Inside an underwater scooter's battery, this part joins two cells in parallel to the next two in series and carries 27 A between the pairs. The four cell centres, in order and from the first, are at (0, 0), (0, -19.6), (9.8, -36.6) and (29.4, -36.6) mm.

All four ends lie level. On the positive ones the cap stands 0.3 mm above the can's rim, which has the opposite polarity and is covered by a paper ring 0.25 mm thick with an 11 mm hole. There is 1.6 mm of height over the cells. A round plastic pad, 11 mm across, stands at (9.8, -9.8) and must stay clear. Full power lasts 11 minutes at a time, and the same part is used at both ends of the pack: 20,000 a year.

Heat and the pad set the section. The pad's edge is 4.3 mm from the line through the first two cells, so I make the strip 8 mm wide, which leaves 0.3 mm. In copper 0.3 mm thick that is 2.4 mm². The middle leg carries all 27 A over 19.6 mm: 0.14 mΩ, and 0.1 W. Nickel, with about four times the resistance, would waste four times as much.

It is blanked in one stroke from flat strip. Three straight legs run through the cell centres, with round ends and corners, and nothing is formed out of the plane, because all four ends are level.

The thin strip can be laser welded to the cells. The blanking burr is kept on the outer face. Over a positive end only 0.05 mm remains between link and paper ring, and a burr there could cut through to the can and short the cell.

CAD program (FreeCAD, mm):

```python
"""Bent link. The first cell's centre is at (-19.6, -21.6) here; the face at z = 0 lies on the cells."""

from math import radians, sin
import FreeCAD as App
import Part
from FreeCAD import Vector

CELL_PITCH = 19.6
CELL_ROW_Y = -41.2
NOSE_ROW_Y = round(CELL_ROW_Y - CELL_PITCH * sin(radians(60)), 1)
CELL_ROWS = [CELL_ROW_Y + k * CELL_PITCH for k in range(4)]
CELL_PAIRS = [[(column * CELL_PITCH, CELL_ROWS[row + k]) for k in (0, 1)] for column, row in ((-1, 2), (-1, 0), (1, 0), (0, 0), (0, 2), (1, 2))]
CELL_PAIRS = CELL_PAIRS[:2] + [[(side * CELL_PITCH / 2, NOSE_ROW_Y) for side in (-1, 1)]] + CELL_PAIRS[2:]
STRIP_W = 8
STRIP_T = 0.3


def slot(a, b):
    """A straight piece of strip with round ends centred on a and b."""
    along = (b - a).normalize() * (STRIP_W / 2)
    across = Vector(-along.y, along.x, 0)
    outline = [
        Part.LineSegment(a - across, b - across),
        Part.Arc(b - across, b + along, b + across),
        Part.LineSegment(b + across, a + across),
        Part.Arc(a + across, a - along, a - across),
    ]
    wire = Part.Wire([curve.toShape() for curve in outline])
    return Part.Face(wire).extrude(Vector(0, 0, STRIP_T))


def strip(*points):
    """A strip of one width through these cell centres."""
    centres = [Vector(x, y, 0) for x, y in points]
    slots = [slot(a, b) for a, b in zip(centres, centres[1:])]
    metal = slots[0]
    for piece in slots[1:]:
        metal = metal.fuse(piece)
    return metal.removeSplitter()


BENT_LINK = [*CELL_PAIRS[1][::-1], *CELL_PAIRS[2]]

result = strip(*BENT_LINK)
Part.show(result)
```
